The ankle of a mechanical test foot is set to an angle and then clamped by two long M12 bolts. They can be reached from one side only. This part takes their threaded ends on the far side. Datum: the ankle's axis.

- The bolts lie 42 mm to each side of the axis and turn about it with the foot.
- They pass through an 8 mm steel plate in curved slots 12.6 mm wide. The part presses on that plate.
- A 12 mm pivot screw on the axis passes through the part.
- The bolts reach 12 mm past the plate.
- Each is tightened to 80 N·m, about 33 kN of pull, and slackened often.
- It must not turn with the bolts, and no second spanner may be needed.
- Wet grass and mud. 20 a year.

With no spanner on the far side, the nuts must hold themselves. One bar with both threads does that: each bolt stops the other from turning it, and the pivot screw through its 12.2 mm middle hole keeps it centred while the foot is being set.

It is 12 mm thick, which uses all of the bolt that comes through and gives one diameter of thread. At 33 kN the threads see roughly 33 000 / 360 = 92 MPa in shear. S355 stands that and repeated tightening better than mild steel.

The bar is 30 mm wide, and the 12.6 mm slots run across it. At each bolt its round end bears on about 190 mm² of plate outside the slot, and the first 15 mm from the bolt toward the axis on about 230 mm² inside it. Together that is about 420 mm², or 79 MPa, too little to dent the plate. Its ends are round, 15 mm about each bolt, so it is 114 mm long and has no corners to catch as it swings.

The outline is laser cut, then the holes are drilled and tapped. Last, the bar is zinc plated, for bare threads would rust in wet grass and seize on the bolts.

CAD program (FreeCAD, mm):

```python
"""Nut bar."""

import FreeCAD as App
import Part
from FreeCAD import Vector

TILT_R = 42
BAR_T = 12
ANKLE_T = 30
SIDES = (-1, 1)

bolt_hole = 12

x = -BAR_T / 2
r = ANKLE_T / 2
slot = Part.Wire([
    Part.LineSegment(Vector(x, -TILT_R, -r), Vector(x, TILT_R, -r)).toShape(),
    Part.Arc(Vector(x, TILT_R, -r), Vector(x, TILT_R + r, 0), Vector(x, TILT_R, r)).toShape(),
    Part.LineSegment(Vector(x, TILT_R, r), Vector(x, -TILT_R, r)).toShape(),
    Part.Arc(Vector(x, -TILT_R, r), Vector(x, -TILT_R - r, 0), Vector(x, -TILT_R, -r)).toShape(),
])
bar = Part.Face(slot).extrude(Vector(BAR_T, 0, 0))

holes = [Part.makeCylinder(12.2 / 2, BAR_T + 2, Vector(x - 1, 0, 0), Vector(1, 0, 0))]
holes += [
    Part.makeCylinder(bolt_hole / 2, BAR_T + 2, Vector(x - 1, s * TILT_R, 0), Vector(1, 0, 0))
    for s in SIDES
]
bar = bar.cut(holes)

result = bar
Part.show(result)
```
